Please design the member that ties a conveyor's two side beams together and carries the belt's bed between them.

Take the bed's underside as the datum. The beams' inner faces are 276 mm apart. Each has an 8 mm T-slot running along it, centred 15 mm below the datum. The bed lies on top and has countersunk holes for M4 screws, 130 mm either side of the middle. The returning belt passes 87 mm below the datum.

The worst load is 200 N pressing down at mid-span. The hall is dry, 10 to 35 °C. The bed's holes must be easy to meet, since the frame is bolted up by hand. We need 800 a year.

A member with slots of its own suits this frame: nuts slide along them to meet the bed's screws, so nothing has to be drilled or tapped. I use stock 30 × 30 profile in 6063, bought anodised and sawn to 276 mm.

At 30 mm high, its side slots lie 15 mm below the bed, level with the beams' slots. Plain corner brackets can then join the two. The top slot takes the M4 nuts at 130 mm either side.

200 N at mid-span gives 200 × 276 / 4 = 13,800 N mm. With a section modulus of about 2,400 mm³ that is 6 MPa, and the member bends less than 0.1 mm. It also leaves 57 mm above the returning belt. Square, identical ends mean it fits either way round.

The model, in FreeCAD:

```python
"""Cross member, along z from one end at z = 0. The section is centred on the z axis, so the bed's underside lies 15 mm from it, on any of the four like faces."""

import FreeCAD as App
import Part
from FreeCAD import Vector

INNER = 138  # half the clear width between the beams
SLOT_8 = [(4.1, 0), (4.1, 2.2), (8.25, 2.2), (8.25, 5.25), (4.5, 9)]  # 30-series T-slot: half width, depth
BAR = 30
CORE_8 = 6.8


def tee(half):
    """A T-slot or its nut, under a face along x."""
    points = [Vector(-u, -d, 0) for u, d in half] + [Vector(u, -d, 0) for u, d in half[::-1]]
    return Part.Face(Part.makePolygon(points + points[:1]))


def square_bar(size, half_slot, core, length):
    bar = Part.makeBox(size, size, length, Vector(-size / 2, -size / 2, 0))
    corners = [e for e in bar.Edges if e.BoundBox.ZLength > length / 2]
    bar = bar.makeFillet(1.5, corners)

    slot = tee(half_slot).translated(Vector(0, size / 2, 0)).extrude(Vector(0, 0, length))
    cuts = [slot.rotated(Vector(0, 0, 0), Vector(0, 0, 1), 90 * i) for i in range(4)]
    cuts.append(Part.makeCylinder(core / 2, length))
    return bar.cut(cuts)


member = square_bar(BAR, SLOT_8, CORE_8, 2 * INNER)

result = member
Part.show(result)
```
